This ring surrounds a propeller of an underwater drone, guards it and ties its motor to the body. Heights run along the propeller's axis from the ring's middle, positive downstream; angles start at the body's side. The tips of the 63.4 mm propeller sweep heights -6 to 2. The motor's mount has three arms ending at radius 32.9, held by radial ST2.2 screws: at 0 degrees and height -15.5, and at 120 and 240 degrees and -17. The arm at 0 degrees ends in a key 6.4 wide, reaching radius 33.6 and height -9.8; a 3 mm lead leaves through a groove in it, at -11.3. A tail cone stands on three points at height 14, radius 29.6, at 60, 180 and 300 degrees, with ST2.2 screws. The body offers two ST2.9 bosses, 13 mm apart, at radius 50 and height 8.8; the face that meets them looks downstream, tilted 30 degrees toward the axis. Ribs of the body, level with the bosses, bear on that face too, about 10 mm from the screws both toward the ring and away from it. Thrust is 19 N, and a knock of 100 N may hit the far rim square to that seat. Sea water; 12,000 a year, for both sides.

The ring must be tough, stay close to the blades and hang from one side. It is moulded in PC-ABS. The bore is 65.4 mm at its narrowest and opens by 0.8 degrees both ways, so two cores can draw; the blades keep about 1.1 mm. Rounded lips end the 43 mm length.

The knock decides the lug: 100 N acts 81 mm from the screws, 8.1 N m. A flat plate 26 x 4.2 mm would see about 140 MPa at its screw holes. Two flanges 9 mm deep turn it into a channel and bring that to 40 MPa, under PC-ABS's yield of about 50.

A 6.5 mm keyway, open upstream, clocks the motor mount and stops it at height -9.8. Three small lugs inside carry the tail cone. The radial screw holes and the lead's hole lie across the draw, and the lug's two screw holes lean 30 degrees from it; all are drilled afterwards. The ring is symmetrical about its lug, so one part serves both sides.

CAD program (CadQuery, mm):

```python
"""Front duct."""

import math
import cadquery as cq

PILOT_22 = 1.8
CANT = 30
DUCT_HALF, DUCT_R, DUCT_LIP_R, DUCT_CREST = 21.5, 37.3, 35.2, -1
BORE_R, THROAT_Z, BORE_DRAFT = 32.7, 8, 0.8
CONE_Z = 14
STRUT_Z = -17
STRUT_ANGLES = (120, 240)
ROOT_SCREW_Z, STRUT_SCREW_ANGLES = -15.5, (0, *STRUT_ANGLES)  # the root strut's screw
BETWEEN_STRUTS = (60, 180, 300)
CONE_SCREW_R = 29.6
SINK_D = 6.4
SINK_R = 36.6
LEAD_Z, LEAD_HOLE = -11.3, 3.4  # the motor's lead leaves along the root strut, over its screw
KEY_W, KEY_R, KEY_Z = 6.5, 33.6, -9.8  # the root strut's end lies in a keyway
LUG_X, LUG_Y, LUG_END, LUG_HALF, LUG_THICK, LUG_FLANGE = 16, 6.5, 29, 13, 4.2, 9  # root lug of the canted ducts, from their crest


def slope(degrees):
    return math.tan(math.radians(degrees))


def polar(radius, degrees, z=0):
    return (radius * math.cos(math.radians(degrees)), radius * math.sin(math.radians(degrees)), z)


def outline(w, h, r, z, x):
    """A level rectangle, with corners of radius r."""
    sketch = cq.Sketch().rect(w, h)
    if r:
        sketch = sketch.vertices().fillet(r)
    return sketch.moved(cq.Location((x, 0, z)))


def pad(w, h, tip, root, x, r=0.0, draft=0.6):
    """A rib, pad or pocket along z: w x h at its tip, and larger by the draft at its root."""
    grow = abs(root - tip) * slope(draft)
    return (
        cq.Workplane("XY")
        .placeSketch(
            outline(w, h, r, tip, x),
            outline(w + 2 * grow, h + 2 * grow, r and r + grow, root, x),
        )
        .loft(ruled=True)
    )


SIDES = (1, -1)


def on_lug(body):
    """On a canted duct's crest, with +x inboard and +z upright in the vehicle."""
    return body.rotate((0, 0, 0), (0, 1, 0), -CANT).translate((DUCT_R, 0, DUCT_CREST))


def bore_at(z):
    return BORE_R + abs(z - THROAT_Z) * slope(BORE_DRAFT)


def duct_ring():
    """The barrel-shaped ring with its rounded lips."""
    edges = []
    crest, throat = cq.Vector(DUCT_R, 0, DUCT_CREST), cq.Vector(BORE_R, 0, THROAT_Z)
    for way in SIDES:
        z = way * (DUCT_HALF - 1.1)
        lip, bore = cq.Vector(DUCT_LIP_R, 0, z), cq.Vector(bore_at(z), 0, z)
        top = cq.Vector((DUCT_LIP_R + bore_at(z)) / 2, 0, way * DUCT_HALF)
        edges += [
            cq.Edge.makeTangentArc(crest, cq.Vector(-slope(1), 0, way), lip),
            cq.Edge.makeThreePointArc(lip, top, bore),
            cq.Edge.makeLine(bore, throat),
        ]
    profile = cq.Wire.assembleEdges(edges[:3] + edges[:2:-1])
    return cq.Workplane("XZ").newObject([profile]).toPending().revolve(360, (0, 0, 0), (0, 1, 0))


def screw_hole(angle):
    """The countersunk hole of a radial screw."""
    return (
        cq.Workplane("XZ", origin=(0, 0, STRUT_Z if angle else ROOT_SCREW_Z))
        .polyline([
            (31, 0),
            (31, 1.2),
            (SINK_R - SINK_D / 2 + 1.2, 1.2),
            (SINK_R + 1, SINK_D / 2 + 1),
            (SINK_R + 1, 0),
        ])
        .close()
        .revolve(360, (0, 0, 0), (1, 0, 0))
        .rotate((0, 0, 0), (0, 0, 1), angle)
    )


def key_slot():
    """The keyway that clocks the strut base, and stops it."""
    return pad(4, KEY_W, KEY_Z, -DUCT_HALF - 1, KEY_R - 2)


def duct(root):
    """A duct as moulded."""
    piece = duct_ring().union(root).cut(key_slot())
    depth = CONE_Z - THROAT_Z + 2
    for a in BETWEEN_STRUTS:  # lugs for the tail cone
        boss = pad(7.4, 5.4, CONE_Z, THROAT_Z, CONE_SCREW_R + 1, 2.6, 1)
        pilot = cq.Solid.makeCone(
            PILOT_22 / 2,
            PILOT_22 / 2 + depth * slope(0.3),
            depth,
            cq.Vector(*polar(CONE_SCREW_R, a, THROAT_Z - 1)),
        )
        piece = piece.union(boss.rotate((0, 0, 0), (0, 0, 1), a)).cut(cq.Workplane(obj=pilot))
    return piece


def lug():
    """The root of a canted duct: a channel that lies level in the vehicle."""
    t, low = LUG_THICK / 2, -LUG_THICK / 2 - LUG_FLANGE
    half = [(LUG_HALF - 0.8, t), (LUG_HALF, 1.2), (LUG_HALF, -1.2), (LUG_HALF - 0.25, low), (LUG_HALF - 2.8, low), (LUG_HALF - 3, -t)]
    channel = (
        cq.Workplane("YZ", origin=(-14, 0, 0))
        .polyline(half + [(-y, z) for y, z in reversed(half)])
        .close()
        .extrude(LUG_END + 15)
    )
    side = (
        cq.Workplane("XZ")
        .polyline([(-15, 5), (LUG_END - 5, 5), (LUG_END, 0), (LUG_END + low, low), (-15, low)])
        .close()
        .extrude(20, both=True)
    )
    bore = cq.Workplane("XY").circle(BORE_R + 1.3).extrude(30, both=True)
    # a flat for the gate ends the lug
    tip = DUCT_R + (LUG_END - 0.7) * math.cos(math.radians(CANT))
    flat = cq.Workplane("XY").box(80 - tip, 40, 60, centered=(False, True, True)).translate((tip, 0, 0))
    return on_lug(channel.intersect(side)).cut(bore).cut(flat)


def lug_screw_hole(side):
    return on_lug(cq.Workplane("XY").center(LUG_X, side * LUG_Y).circle(1.6).extrude(4, both=True))


piece = duct(lug())
for a in STRUT_SCREW_ANGLES:
    piece = piece.cut(screw_hole(a))
piece = piece.cut(cq.Workplane("YZ", origin=(31, 0, LEAD_Z)).circle(LEAD_HOLE / 2).extrude(DUCT_R - 31))
for s in SIDES:
    piece = piece.cut(lug_screw_hole(s))

result = piece
```
